This part is the head of a pulling hydraulic cylinder that balances a robot's arm. It joins the cylinder's rod side to two gas accumulators and a gauge.

Datum: its underside, on the cylinder's axis. The barrel, 80 mm outside and 60 inside, enters from below, ends 14 mm up and is welded. The piston's face rises to 15. From the top comes the rod's gland: a pilot of 61.94, 20 long, under a flange 100 across with six M8 on a circle of 82. The accumulators are 122 across and hang beside the barrel on M18 x 1.5, 12 long; the gauge has M12 x 1.5. All three use bonded seals.

Oil stands at 200 bar, with peaks near 260, and flows at up to 0.7 l/s. 500 a year.

Stacking the functions gives the height: 14 for the barrel, 20 of open chamber, 20 for the gland, so 54. The galleries run at 24, so their lower edge, at 19, stays above the piston's highest place in work.

The outline is a 104 mm round with two arms, 290 over all and 44 wide. It is flame-cut from S355, which welds well to the barrel, then bored and tapped on the mill. The accumulators sit 112 from the axis, so 11 mm of air stays between shell and barrel.

One 10 mm gallery is drilled from each end into the chamber, and its mouth takes an M16 x 1.5 plug. Half the flow, 0.35 l/s through 78.5 mm², moves at 4.5 m/s. Accumulator and gauge threads break straight into the galleries, so no cross-drillings are needed. Every port has a spot face 2 deep for its seal.

At 260 bar the gland lifts with 2,057 mm² x 26 = 53 kN, shared by six M8.

CAD program (FreeCAD, mm):

```python
"""Manifold."""

import math
import FreeCAD as App
import Part
from FreeCAD import Vector

LEAD = 0.8
PITCH = {3: 0.5, 4: 0.7, 5: 0.8, 6: 1, 8: 1.25, 10: 1.5, 12: 1.75, 16: 2, 20: 2.5, 24: 3}
DRILL_POINT = 140
EYE_NECK = 62
BARREL_D = 80
BARREL_LONG = 286
BOTTOM_T = 12
MANIFOLD_AT, MANIFOLD_T, MANIFOLD_D, MANIFOLD_LONG, MANIFOLD_W, GALLERY = 346, 54, 104, 290, 44, 24
SEAL_FACE = 2  # the depth of the manifold's spot faces, for its bonded seals
GLAND_D = 62
GLAND_PCD = 82
ACCUMULATOR_OUT = 112
GAUGE_OUT = 80


def polar(radius, angle):
    return radius * math.cos(math.radians(angle)), radius * math.sin(math.radians(angle))


def circle_of(pcd, count, start=0):
    return [polar(pcd / 2, start + 360 * k / count) for k in range(count)]


def seat(d, floor, top, fit=False):
    """A round face or bore; a fit has a lead-in."""
    r = d / 2
    if not fit:
        return Part.makeCylinder(r, top + 1 - floor, Vector(0, 0, floor))
    bore = Part.makeCylinder(r, top - LEAD - floor, Vector(0, 0, floor))
    return bore.fuse(Part.makeCone(r, r + LEAD + 1, LEAD + 1, Vector(0, 0, top - LEAD)))


def drilled(d, bottom, top):
    """A drilled hole with its point below the full diameter."""
    point = d / 2 / math.tan(math.radians(DRILL_POINT / 2))
    hole = Part.makeCylinder(d / 2, top - bottom, Vector(0, 0, bottom))
    return hole.fuse(Part.makeCone(0, d / 2, point, Vector(0, 0, bottom - point)))


def tapped(d, top, depth, fine=None):
    """A thread at its nominal diameter, and the drill that goes ahead of the tap."""
    pitch = fine or PITCH[d]
    drill = round(d - pitch + 0.01, 1)
    full = top - depth
    thread = Part.makeCylinder(d / 2, depth + 1, Vector(0, 0, full))
    return thread.fuse(drilled(drill, full - 3 * pitch, full))


def machine(body, side, tool, spots=((0, 0),)):
    """Cuts a seat or hole into a side, at each of its spots."""
    for x, y in spots:
        place = side * App.Placement(Vector(x, y, 0), App.Rotation())
        body = body.cut(tool.transformed(place.toMatrix()))
    return body


def small_port(body, side, floor, d=16, depth=14):
    """A spot face and a thread, for a plug or the gauge."""
    body = machine(body, side, seat(d + 14, floor, 0))
    return machine(body, side, tapped(d, floor, depth, 1.5))


GLAND_SCREWS = circle_of(GLAND_PCD, 6, 30)
ACCUMULATOR_SPOTS = [(ACCUMULATOR_OUT, 0), (-ACCUMULATOR_OUT, 0)]
BARREL_SEAT = EYE_NECK + BOTTOM_T + BARREL_LONG - MANIFOLD_AT

# manifold outline
piece = Part.makeCylinder(MANIFOLD_D / 2, MANIFOLD_T)
piece = piece.fuse(Part.makeBox(MANIFOLD_LONG, MANIFOLD_W, MANIFOLD_T, Vector(-MANIFOLD_LONG / 2, -MANIFOLD_W / 2, 0)))
piece = piece.removeSplitter()
corners = [e for e in piece.Edges if e.BoundBox.ZLength > MANIFOLD_T / 2 and abs(e.CenterOfMass.x) < MANIFOLD_D]
piece = piece.makeFillet(12, corners)

# top: gland seat and gland screws
top = App.Placement(Vector(0, 0, MANIFOLD_T), App.Rotation())
piece = machine(piece, top, seat(GLAND_D, -MANIFOLD_T - 1, 0, fit=True))
piece = machine(piece, top, tapped(8, 0, 16), GLAND_SCREWS)

# underside: barrel seat and accumulators
underside = App.Placement(Vector(0, 0, 0), App.Rotation(Vector(1, 0, 0), 180))
piece = machine(piece, underside, seat(BARREL_D + 0.4, -BARREL_SEAT, 0))
piece = machine(piece, underside, seat(40, -SEAL_FACE, 0), ACCUMULATOR_SPOTS)
piece = machine(piece, underside, tapped(18, -SEAL_FACE, 17, 1.5), ACCUMULATOR_SPOTS)

# ends: plugs and gallery
for way in (1, -1):
    end = App.Placement(Vector(way * MANIFOLD_LONG / 2, 0, GALLERY), App.Rotation(Vector(0, 1, 0), way * 90))
    piece = small_port(piece, end, -SEAL_FACE, 16, 15)
    piece = machine(piece, end, drilled(10, -20 - 96, -20 + 1))

# gauge port
gauge = App.Placement(Vector(GAUGE_OUT, MANIFOLD_W / 2, GALLERY), App.Rotation(Vector(1, 0, 0), -90))
piece = small_port(piece, gauge, -SEAL_FACE, 12, 14.5)

result = piece.removeSplitter()
Part.show(result)
```
